Loose payload leads under a cargo drone can swing into the camera's view. Each rear landing leg needs a small point to which a crew can tie one back.

- The leg is a smooth, thin-walled carbon tube, 22 mm outside. It must not be drilled or scratched.
- The tying point faces the aircraft's body and stands at least 10 mm off the tube.
- Pull: a few newtons, from a cable tie.
- It must be possible to move it along the leg with a hand tool.
- Rain, mud and sunlight.
- We need 120 a year.

The tube may not be drilled, so the part grips it as a slit collar. It is printed in PA12, which flexes enough to close on the tube and does not score it; 120 a year would not repay a mould.

The bore is 22 mm, the wall 3 mm and the length 12 mm. A 1 mm slit runs out through a lug 10 mm wide, which reaches 28 mm from the tube's axis and so stands 17 mm off its surface. The tie passes through a 4 mm hole across both halves of the lug, parallel to the screw and 23.5 mm from the tube's axis. Merely put round the lug, it would hold by its grip alone. That is not enough: the lug is smooth, and the tie squeezes its slit end narrower, so a lead that pulls toward the body could draw the tie off. The hole's middle is 12.5 mm off the tube and its near edge 10.5 mm, and 2.5 mm of plastic remains beyond the hole.

One 2.2 mm tapping screw crosses the lug 17 mm from the axis, just outside the ring, where it closes the collar most directly. The near half has a 2.4 mm clearance hole and the far half a 1.8 mm pilot, so no nut is needed. Loosening the screw lets the clip slide.

The model, in FreeCAD:

```python
"""Leg clip. A slit collar on each rear leg, with a lug toward the body."""

import FreeCAD as App
import Part
from FreeCAD import Vector

CLEAR = {2: 2.4, 2.5: 2.9, 3: 3.4, 4: 4.5}  # ISO 273 medium
LEG_D = 22
LEG_CLIP_D = 28
LEG_CLIP_L = 12
LEG_CLIP_OUT = 28
LEG_CLIP_W = 10
LEG_CLIP_SCREW = 17
LEG_CLIP_TIE = 23.5
LEG_CLIP_TIE_D = 4

half = LEG_CLIP_W / 2
bottom = -LEG_CLIP_L / 2


def drill(x, d, depth):
    """A hole into the lug from its -y side."""
    return Part.makeCylinder(d / 2, depth, Vector(x, -half, 0), Vector(0, 1, 0))


lug = Part.makeBox(LEG_CLIP_OUT, LEG_CLIP_W, LEG_CLIP_L, Vector(0, -half, bottom))
corners = [
    e for e in lug.Edges
    if abs(e.CenterOfMass.x - LEG_CLIP_OUT) < 1e-6 and abs(abs(e.CenterOfMass.y) - half) < 1e-6
]
lug = lug.makeFillet(2, corners)

part = Part.makeCylinder(LEG_CLIP_D / 2, LEG_CLIP_L, Vector(0, 0, bottom))
part = part.fuse(lug).removeSplitter()
part = part.cut(Part.makeCylinder(LEG_D / 2, LEG_CLIP_L, Vector(0, 0, bottom)))
part = part.cut(Part.makeBox(LEG_CLIP_OUT, 1, LEG_CLIP_L, Vector(0, -0.5, bottom)))

part = part.cut(drill(LEG_CLIP_SCREW, CLEAR[2], half))
part = part.cut(drill(LEG_CLIP_SCREW, 1.8, LEG_CLIP_W))
part = part.cut(drill(LEG_CLIP_TIE, LEG_CLIP_TIE_D, LEG_CLIP_W))  # keeps the cable tie from slipping off the lug

result = part.removeSplitter()
Part.show(result)
```
